- Identifies a laboratory carrier to a fixed reader as it slides past.
- It goes on the right-hand side of the carrier's rear end, on flat anodised aluminium. Measured from the rear top corner, the free area is 18 mm forwards and 39 mm down.
- The reader needs a printed field of at least 6 x 24 mm, long side upright.
- Next to this face, only 0.25 mm remains to the edge of the carrier's track, and another carrier may stand there. The deck's guides let each carrier shift 0.2 mm to either side.
- It is wiped often with water and 70% ethanol, at 4 to 40 °C, and must not lift at its edges.
- 1,000 a year.

Thickness is the tight limit: with 0.25 mm to the track's edge, a plate or a frame is out, and only a film is left. The film is 0.08 mm thick, adhesive included: 0.05 mm of polyester and 0.03 mm of adhesive. Two carriers side by side stand 0.5 mm apart, but only 0.1 mm when both shift 0.2 mm towards each other, so a label of 0.15 mm would rub by 0.05 mm; this one clears by 0.02 mm. Polyester (PET) stands up to water and ethanol, where paper would soak and tear. It is self-adhesive, since the face is flat and has no room for anything thicker.

The label is 7 x 27 mm. That leaves a margin of 0.5 mm at each side of the reader's field and 1.5 mm at each end, and sits well inside the free area. The corners are rounded to 0.5 mm, because a sharp corner is where a cloth starts to peel a label. Die cutting from coated film makes the outline in one stroke.

The model, in CadQuery:

```python
"""Barcode label."""

import cadquery as cq

LABEL_THICK, LABEL_CORNER = 0.08, 0.5  # thickness with adhesive; the next carrier can come within 0.1
BARCODE_LABEL = (7, 27)

result = (
    cq.Workplane("XY")
    .rect(*BARCODE_LABEL)
    .extrude(LABEL_THICK)
    .edges("|Z")
    .fillet(LABEL_CORNER)
)
```
